Cover over the left track of an indoor pet robot, to keep paws and fur off it. Sizes in mm: x from the robot's middle, y backward from midway between the axles, z from the floor.
1. It hangs under the head, whose underside is hollowed to follow it 0.2 away, from two sockets, 5.8 across, facing down at x 36.5, y ±17, with their mouths at z 42 and their floors at z 42.8, each with a pilot for a 2 mm tapping screw.
2. Wheels and track turn about y ±37, z 16.5, out to radius 16.8, between x 22 and 52.
3. The hull's flank is at x 19.7. A track frame on it, out to x 21.5, has a slot outline of radius 14.6 about both axles, and ears of radius 2.95 at y −24 and 6, z 32.6.
4. A 4.2 screwdriver must pass upward at x/y 34/−26 and 29/27.
5. It must clear the floor by 2 or more, and its side should suggest wheels.
6. It carries no load but knocks. 100,000 a year.

A hood that only keeps paws off can be one ABS moulding, open below. Its 1.9 mm wall arches from x 19.9 to 55.5 and rises to z 41.8, well clear of the track. Rounded ends close it at y ±59.5.

Two spigots, 5.6 mm across, enter the head's sockets and locate it. The screws go up through them with their heads inside the hood, so none show. Two 4.8 mm holes in the roof pass the screwdriver.

The inner wall is cut away round the frame with 0.2 mm of clearance, save above the frame's ears, where the notches run out through the hood's shoulder, under the head. The notches for the frame's ears widen downward at 3.5 degrees, so the mould's halves can shut on each other there.

The outer side's inner face stands 0.7 mm off the wheels. On it, two rings of 14.2 mm radius sit over the axles like hubs, one dished and one with a raised button, beside a sunk panel with a fin. The rings reach lowest, about 3 mm above the floor.

The part in build123d (millimetres):

```python
"""Left shroud."""

import math
from functools import cache
from build123d import *

GAP = 0.2  # between mouldings
DRAFT = 0.6  # degrees
SLOPE = math.tan(math.radians(DRAFT))
SHUT_OFF = 3.5  # degrees, where the mould's halves shut on each other beside a face
SHUT_SLOPE = math.tan(math.radians(SHUT_OFF))
CLEAR = 2.2
SINK = 4.2
X, Y, Z = Vector(1, 0, 0), Vector(0, 1, 0), Vector(0, 0, 1)
SIDES = (1, -1)
DECK_Z = 35.6
CAP_POSTS = [(34, -26, 79), (29, 27, 87)]  # x, y of the screws that hold the head's cap; the third number, a height, is not used here
EAR_SCREW = (36.5, 17)  # x, y of the head's boss that takes the rear screw; the front one mirrors it
SHROUD_SCREWS, SHROUD_PAD_Z, SHROUD_PAD = [(EAR_SCREW[0], -end * EAR_SCREW[1]) for end in SIDES], 42.8, 5.6
POD_Y, POD_Z, POD_RIM_Z = 34, 16.3, 16.5
POD_ARCH = [(19.9, 17.7), (21, 20.4), (23.7, 22.7), (29, 24.6), (37, 25.5), (46, 24.5), (52, 22.1), (54.6, 19.4), (55.5, 16.7)]
POD_IN, POD_OUT = POD_ARCH[0][0], POD_ARCH[-1][0]
POD_WALL, POD_ROOM_X, SKIRT_Z = 1.9, 52.7, 4
NOTCH_Z = 39
RING_R, RING_Z, PANEL_DEPTH, PANEL_TOP = 14.2, 17, 1.2, 31.4
RING_EDGE, FRONT_DISH, REAR_DISH, REAR_BUTTON, BUTTON_PROUD = 0.9, 7.8, 8.3, 5, 0.5
FIN, FIN_HEIGHT = [(-16.7, 11), (-11.7, 20), (-7.7, 22.3), (12.8, 23.1), (12.8, 11)], 2
AXLE_Y, AXLE_Z = 37, 16.5
TRACK_X = 37
PLATE_R = 14.6
FRAME_EARS = (-24, 6)
FRAME_EAR_Z = 32.6
FRAME_EAR_R = 2.95


def peg(foot, way, d, length):
    """A drafted post or core pin, d across at its tip."""
    return Solid.make_cone(d / 2 + length * SLOPE, d / 2, length, Plane(foot, z_dir=way))


def rod(foot, way, d, length):
    return Solid.make_cylinder(d / 2, length, Plane(foot, z_dir=way))


def block(x, y, z):
    """The box between three pairs of coordinates."""
    return Solid.make_box(*(abs(b - a) for a, b in (x, y, z)), Plane((min(x), min(y), min(z))))


def rib(foot, way, across, size, length, slope=SLOPE):
    """A drafted rib or pocket; size is its section at the tip, the first of the two along across."""
    ends = [(0, 2 * length * slope), (length, 0)]
    return Solid.make_loft([
        Wire.make_rect(size[0] + more, size[1] + more, Plane(Vector(foot) + way * at, across, way)) for at, more in ends
    ], ruled=True)


def inside_corners(part, where=lambda p: True):
    """The edges at which two faces meet in a sharp hollow; where picks among them by their middles."""
    sides = {}
    for face in part.faces():
        for edge in face.edges():
            sides.setdefault(edge, []).append((face, edge))
    corners = []
    for (first, edge), (second, _) in (pair for pair in sides.values() if len(pair) == 2):
        if where(middle := edge @ 0.5):
            a, b = first.normal_at(middle), second.normal_at(middle)
            if a.get_angle(b) > 20 and a.cross(b).dot(edge % 0.5) < 0:
                corners.append(edge)
    return ShapeList(corners)


@cache
def pod(grow=0.0):
    """The outer body of the left pod, grown or shrunk."""
    curve = Edge.make_spline([(x, 0, r) for x, r in POD_ARCH])
    arch = [curve @ (k / 12) + (curve % (k / 12)).cross(Y) * grow for k in range(13)]
    arch = [(p.X, POD_Z + p.Z) for p in arch]
    with BuildPart() as part:
        with BuildSketch(Plane.XZ.offset(POD_Y)) as section:
            with BuildLine():
                Spline(*arch)
                Polyline(arch[-1], (arch[-1][0], POD_Z), (arch[0][0], POD_Z), arch[0])
            make_face()
        extrude(amount=-2 * POD_Y)
        for side in SIDES:
            end = section.sketch.moved(Pos(0, POD_Y + side * POD_Y, 0))
            revolve(end.faces(), Axis((0, side * POD_Y, POD_Z), (-side, 0, 0)), 90)
    return part.part


def frame_room(grow=0.0):
    """The opening in a shroud's inner wall that the track frame fills."""
    with BuildPart() as room:
        with BuildSketch(Plane.YZ.offset(POD_IN - 2)):
            with Locations((0, AXLE_Z)):
                SlotCenterToCenter(2 * AXLE_Y, 2 * (PLATE_R + GAP + grow))
        extrude(amount=4.6 + grow)
        # The notches for the frame's ears widen downward
        wide = 2 * (FRAME_EAR_R + GAP + grow - (NOTCH_Z - FRAME_EAR_Z) * SHUT_SLOPE)
        add([rib((POD_IN + 0.4, y, AXLE_Z), Z, X, (3.6 + 2 * grow, wide), NOTCH_Z - AXLE_Z, SHUT_SLOPE) for y in FRAME_EARS])
    return room.part


panel, hubs = POD_OUT - PANEL_DEPTH, [(-AXLE_Y, RING_Z), (AXLE_Y, RING_Z)]
with BuildPart() as rings:
    with BuildSketch(Plane.YZ.offset(POD_OUT)):
        with Locations(*hubs):
            Circle(RING_R)
    extrude(amount=POD_ROOM_X - POD_OUT)
    fillet(rings.edges().group_by(Axis.X)[-1], RING_EDGE)
with BuildPart() as shroud:
    add(pod())
    split(bisect_by=Plane.XY.offset(POD_RIM_Z))
    # The sunk panel between the rings, and the skirt below it
    with BuildSketch(Plane.YZ.offset(panel)):
        with Locations((0, PANEL_TOP / 2)):
            Rectangle(2 * AXLE_Y - 10, PANEL_TOP)
    extrude(amount=2, mode=Mode.SUBTRACT)
    with BuildSketch(Plane.YZ.offset(panel)):
        with Locations((0, (SKIRT_Z + RING_Z) / 2)):
            Rectangle(2 * AXLE_Y, RING_Z - SKIRT_Z)
    extrude(amount=POD_ROOM_X - panel)
    add(rings.part)
    with BuildPart(mode=Mode.SUBTRACT):
        add(pod(-POD_WALL))
        add(block((TRACK_X, POD_OUT), (-AXLE_Y - RING_R - 0.5, AXLE_Y + RING_R + 0.5), (0, POD_RIM_Z)))
        split(bisect_by=Plane((POD_ROOM_X, 0, 2 * AXLE_Z), z_dir=(-1, 0, -SLOPE)))
    fillet(inside_corners(shroud.part, lambda p: p.X < POD_ROOM_X + GAP and p.Z > RING_Z + 1), POD_WALL)
    add(frame_room(), mode=Mode.SUBTRACT)
    # The fin on the panel
    with BuildPart():
        with BuildSketch(Plane.YZ.offset(panel)) as fin:
            Polygon(*FIN[::-1], align=None)
            fillet(fin.vertices().sort_by(Axis.X)[1:3], 4)
        extrude(amount=FIN_HEIGHT, taper=25)
        split(bisect_by=Plane((panel, FIN[-1][0] - 1, 0), z_dir=(-1, -FIN_HEIGHT / (FIN[-1][0] - FIN[0][0]), 0)))
    # A dish in the front ring; a shallow one with a raised button in the rear ring
    front, rear = (Plane((POD_OUT, *hub), z_dir=-X) for hub in hubs)
    with Locations(front):
        Cone(FRONT_DISH, FRONT_DISH - 1.5, 1.3, align=(Align.CENTER, Align.CENTER, Align.MIN), mode=Mode.SUBTRACT)
    fillet(shroud.edges(Select.LAST).filter_by(GeomType.CIRCLE).filter_by(lambda e: e.radius < RING_R / 1.5), 1.5)
    with Locations(rear):
        Cone(REAR_DISH, REAR_DISH - 0.4, 0.8, align=(Align.CENTER, Align.CENTER, Align.MIN), mode=Mode.SUBTRACT)
    with Locations(rear.offset(-BUTTON_PROUD)):
        Cone(REAR_BUTTON - 0.3, REAR_BUTTON, BUTTON_PROUD + 0.8, align=(Align.CENTER, Align.CENTER, Align.MIN))
    brims = shroud.edges().filter_by(GeomType.CIRCLE).filter_by(lambda e: e.arc_center.Y > 0 and e.arc_center.X > POD_OUT - 0.01)
    fillet([e for e in brims if e.radius < RING_R / 1.5], 0.6)
    # Two spigots that locate it under the head
    add([peg((x, y, SHROUD_PAD_Z - 2), Z, SHROUD_PAD, 2) for x, y in SHROUD_SCREWS])
    add([
        hole
        for x, y in SHROUD_SCREWS
        for hole in (rod((x, y, SHROUD_PAD_Z - 4), Z, SINK, 2), rod((x, y, SHROUD_PAD_Z - 3), Z, CLEAR, 3))
    ], mode=Mode.SUBTRACT)
    # The cap's screws are reached through its roof
    add([rod((x, y, DECK_Z), Z, SINK + 0.6, 8) for x, y, _ in CAP_POSTS], mode=Mode.SUBTRACT)

result = shroud.part
```
